Two acid lines leave a wet bench through its PVC rear wall, which is 10 mm thick and must stay under 60 °C, while an overfilled bath can send acid at up to 150 °C. The wall has an opening of 192 × 64 mm with corners of 16 mm radius. Centred in it, 130 mm apart on a level line, sit two bulkhead unions with M30 × 1.5 threads, 20 mm long behind a hexagon on the outside. The part must hold both unions, close the opening and be fitted from inside. Pipes push and pull on it as they warm. One goes into each machine, 12 a year.

The unions must not touch the wall, so one insulating plate carries both. PTFE bears hot acid and conducts little heat. It is milled from a 20 mm block.

Half the thickness is a spigot of 186 × 62 that fills the opening with 3 mm of room at each end and 1 mm above and below. The other half is a flange of 210 × 116 that lies on the inside of the wall. Together they are 20 mm thick, as much as the unions' threads are long. That leaves no thread for a nut inside, so both holes, drawn plain at 30 mm, must be drilled 28.5 mm and tapped M30 × 1.5. Each 30 mm hole keeps at least 13 mm of PTFE between union and opening.

1 mm of room would be too little at the spigot's ends. PTFE grows by about 0.13 mm per metre and kelvin, so in a spigot of 190 mm the 95 mm from the screws' line to either end would gain 1 mm at a mean of about 100 °C, and 1.6 mm at 150 °C; the hot spigot would then press on the PVC. At 186 mm it still has 1.4 mm of room at each end when all of it is at 150 °C.

The flange laps the wall by 9 mm at the ends but 26 mm above and below, where two M5 screws hold it, 46 mm from the centreline. They sit midway between the unions, as far as possible from the heat. Their heads alone would bear on only 33 mm² of PTFE each, which creeps and lets them work loose as the pipes push and pull, so a washer of 15 mm diameter goes under each; it bears on about 150 mm². The wall's temperature during a long overfill still has to be measured.

The part in CadQuery (millimetres), with the tapped holes drawn plain at 30 mm and without the washers:

```python
"""Union plate. It carries the unions of the hot bath's drain and overfill line, and keeps their heat off the rear wall

Seen from inside the machine. The opening's centre lies at x = -365, y = 360; z = 0 is the wall's inner face, and z points into the machine.
"""

import cadquery as cq

CLEAR = {4: 4.5, 5: 5.5, 6: 6.6, 8: 9, 10: 11}  # ISO 273 medium
SKIN = 10
TANK_PITCH = 600
PLATE = 10
BATH_U = -TANK_PITCH / 2
FLARE_D = 30
OVERFLOW_AT = (130, -260)
OVERFILL_U = BATH_U - OVERFLOW_AT[0]
SERVICE_Z = 360
HOT_UNIONS, UNION_PLATE_AT = [(OVERFILL_U, SERVICE_Z), (BATH_U, SERVICE_Z)], ((OVERFILL_U + BATH_U) / 2, SERVICE_Z)
UNION_PLATE, UNION_SPIGOT, UNION_PLATE_SCREWS = (210, 116), (186, 62, 15), [(UNION_PLATE_AT[0], SERVICE_Z + v) for v in (-46, 46)]  # the hot spigot has room to grow at its ends


def pad(w, h, r, zs, at=(0, 0)):
    """A boss or pocket with round corners, between two heights."""
    return (
        cq.Workplane("XY", origin=(*at, min(zs)))
        .rect(w, h)
        .extrude(abs(zs[1] - zs[0]))
        .edges("|Z")
        .fillet(r)
    )


plate = (
    pad(*UNION_PLATE, 8, (0, PLATE), UNION_PLATE_AT)
    .union(pad(*UNION_SPIGOT, (-SKIN, 0), UNION_PLATE_AT))
    .copyWorkplane(cq.Workplane("XY", origin=(0, 0, PLATE)))
    .pushPoints(UNION_PLATE_SCREWS)
    .hole(CLEAR[5])  # M5 screws, on washers of 15
    .copyWorkplane(cq.Workplane("XY", origin=(0, 0, PLATE)))
    .pushPoints(HOT_UNIONS)
    .hole(FLARE_D)
)

result = plate
```
